Residents of a care home ride on this cushion, which is wiped daily. It lies on a flat steel pan that folds up by 90° about an axis 16 mm above the pan. From that axis and the centre line: two fixed arms stand 98 to 103 mm out on both sides, rise 30 mm above the pan (up to 39 mm from 65 mm behind the axis rearward) and run from the rear to 21 mm in front; lugs, a lever and a screw's head beside them fill 89 to 112 mm, as far as 27 mm in front. A motor on the rider's left fills 75 to 89 mm, 25 mm to either side of the axis and 28 mm up. The pan reaches from 78 mm behind to 206 mm in front, 346 to 388 mm wide. A fixed plate stands 115 mm behind the axis. Riders weigh up to 100 kg; 40 seats a year.

Daily wiping rules out a sewn cover, whose seams hold dirt. Self-skinning foam comes out of the mould with a closed skin, in its final colour, and a simple mould suits 40 a year.

- It is 52 mm thick and 314 mm long, 376 mm wide at the back and 418 mm at the front, so that soft edges overhang the steel all round. The rear edge swings on a radius of about 94 mm and clears the plate behind.
- Its widest line, 14 mm up, is the mould's parting. Below it the sides slope in at 45° to the pan; above, they have 1.2° of draft and a top edge of 22 mm radius.
- Two slots go right through, because the arms pass up through the cushion as the seat folds. They span 86 to 115 mm from the centre and end 30 mm in front of the axis.
- A pocket 32 mm deep clears the motor by 4 mm on top and 1.3 mm beside it, and leaves 20 mm of foam over it.
- Glue holds it to the pan.
- The foam is a firm one, which sinks 12 mm at most under 20 kPa, beside the slots too. The steel in the slots ends only 22 mm under the cushion's top, and a heavy rider's 1000 N on about 0.1 m² is 10 kPa; soft upholstery foam gives by more than half its thickness under that, and would let him down onto the steel. The firm foam leaves 10 mm over it at double that pressure, wherever the top is flat. The first cushion is pressed beside a slot to check this before anyone rides on it.
- From 65 mm behind the axis rearward the arms climb to 13 mm under the top, and come through the surface at the rounded rear edge. Their designer is asked to cut them down, before the mould is ordered, to 30 mm above the pan as far back as 95 mm behind the axis, just behind the cushion. They then reach no higher than the foot of that rounding.

The model, in CadQuery:

```python
"""Seat cushion. x runs to the rider's right, y to the front and z up from the floor; the fold axis lies at y = 145, z = 482, and the pan's top at z = 466."""

import cadquery as cq

DRAFT = 1.2  # degrees, on the moulded walls
SEAT_PIVOT = (145, 482)
SEAT_ARM_X = 98
PAN_Z = 463
PAN_T = 3
SEAT_TOP = 518
SEAT_Y = (52, 366)
SEAT_HALF = 205
SEAT_SLOT = (87, 114, 170)
SEAT_PARTING = 480
SEAT_LUG_T = 8
SEAT_GAP = 1


def outline(points, r):
    """A sketch through (u, v) corners, all rounded by r."""
    return cq.Sketch().polygon([*points, points[0]]).vertices().fillet(r)


def panel(us, vs, r):
    return outline([(us[0], vs[0]), (us[1], vs[0]), (us[1], vs[1]), (us[0], vs[1])], r)


SEAT_LUG_X = SEAT_ARM_X - SEAT_GAP - SEAT_LUG_T


def seat_outline():
    near, far = SEAT_Y
    back, front = SEAT_HALF - 17, SEAT_HALF + 4
    return outline([(back, near), (front, far), (-front, far), (-back, near)], 48)


def seat_form():
    """The cushion without its slots; its widest line is the mould's parting."""
    parting = cq.Workplane("XY", origin=(0, 0, SEAT_PARTING))
    upper = (
        parting.placeSketch(seat_outline())
        .extrude(SEAT_TOP - SEAT_PARTING, taper=DRAFT)
        .faces(">Z")
        .edges()
        .fillet(22)
    )
    lower = parting.placeSketch(seat_outline()).extrude(-(SEAT_PARTING - PAN_Z - PAN_T), taper=45)
    return upper.union(lower)


def make_seat_cushion():
    """Of self-skinning foam that sinks 12 at most under 20 kPa. Where the top is flat, that keeps a rider 10 off steel that ends 30 above the pan."""
    inner, outer, end = SEAT_SLOT
    y, z = SEAT_PIVOT
    pan = cq.Workplane("XY", origin=(0, 0, PAN_Z))
    cushion = seat_form()
    for s in (-1, 1):
        slot = panel(sorted((s * (inner - 1), s * (outer + 1))), (0, end + 5), 6)
        cushion = cushion.cut(pan.placeSketch(slot).extrude(SEAT_TOP + 1 - PAN_Z, taper=DRAFT))
    room = panel((-inner - 9, 16 - SEAT_LUG_X), (y - 28, y + 28), 3)  # room for the fold motor's gearhead
    return cushion.cut(pan.placeSketch(room).extrude(z + 16 - PAN_Z, taper=DRAFT))


result = make_seat_cushion()
```
